Each tube in a six-place centrifuge sits in a removable holder that must also catch the spill if the tube breaks. Distances are along the tube's axis, from the point where all six axes meet.
- Tube: 20 across, 95 long, round-bottomed, with a 12 mm cap. Its bottom should lie at 137. At least 6 mm of the uncapped tube must stand out to be gripped.
- Rotor: a 24.7 mm hole in a spherical bowl of 53.5 mm radius, centred on the datum. The holder hangs in this hole. Further out, a curved skirt of 11.8 mm radius, centred at 127, supports the end.
- At 4,000 rpm the load along the axis is about 285 N, and as much sideways, shared by hole and skirt.
- It lifts out without tools, and is autoclaved at 121 °C.
- Opposite holders must balance each other.
- 120,000 a year, six to a machine.

Autoclaving at 121 °C and contact with samples point to medical polypropylene. With 120,000 a year, injection moulding is plain.

The holder is a closed cup with a round end, so it supports the tube's round bottom and a spill collects inside. The bore is 87 mm deep, which leaves 8 mm of a 95 mm tube to grip. It widens from 20.4 to 21.8 mm, about half a degree a side, so that it leaves the core, and a small lead-in guides the tube.

The wall is 1.3 mm throughout. At its smallest section the pull gives 285 / 89 = 3.2 MPa, low for polypropylene. A 27.5 mm rim hangs in the rotor, its underside sloped to fit the spherical bowl. The neck has 0.3 mm of play in the hole, enough to lift out freely.

The gate is at the tip, so the melt runs evenly along the core and the wall stays even. Finished sleeves are matched by weight.

The model, in OpenSCAD:

```openscad
// Sleeve. Its origin is the middle of its mouth. The rim's underside fits the rotor's bowl.

$fn = 96;

TILT = 45;
SPIN_R = 100;
BORE = 20.4;
SLEEVE_DEPTH = 87;
SLEEVE_WALL = 1.3;
SLEEVE_TAPER = 0.7;
FLANGE_D = 27.5;
FLANGE_T = 1.5;
BALL = (SPIN_R - BORE / 2) / sin(TILT);  // along a tube, from the bowl's centre to that of the sleeve's round end
MOUTH = BALL + BORE / 2 - SLEEVE_DEPTH;  // the same, to its mouth
BOWL_R = sqrt(pow(MOUTH + FLANGE_T, 2) + pow(FLANGE_D / 2, 2));
SLEEVE_R = BORE / 2 + SLEEVE_WALL;

ball = MOUTH - BALL;
neck = SLEEVE_R + SLEEVE_TAPER;
bore = BORE / 2 + SLEEVE_TAPER;

steps = $fn / 4;
outer = [for (i = [0 : steps]) let (a = -90 * i / steps) [SLEEVE_R * cos(a), ball + SLEEVE_R * sin(a)]];
inner = [for (i = [0 : steps]) let (a = -90 + 90 * i / steps) [BORE / 2 * cos(a), ball + BORE / 2 * sin(a)]];

module sleeve() {
    rotate_extrude()
        polygon(concat(
            [
                [bore, -1],
                [bore + 0.6, 0],
                [FLANGE_D / 2 - 0.1, 0],
                [FLANGE_D / 2, -FLANGE_T],
                [neck, MOUTH - sqrt(pow(BOWL_R, 2) - pow(neck, 2))]
            ],
            outer,
            inner
        ));
}

sleeve();
```
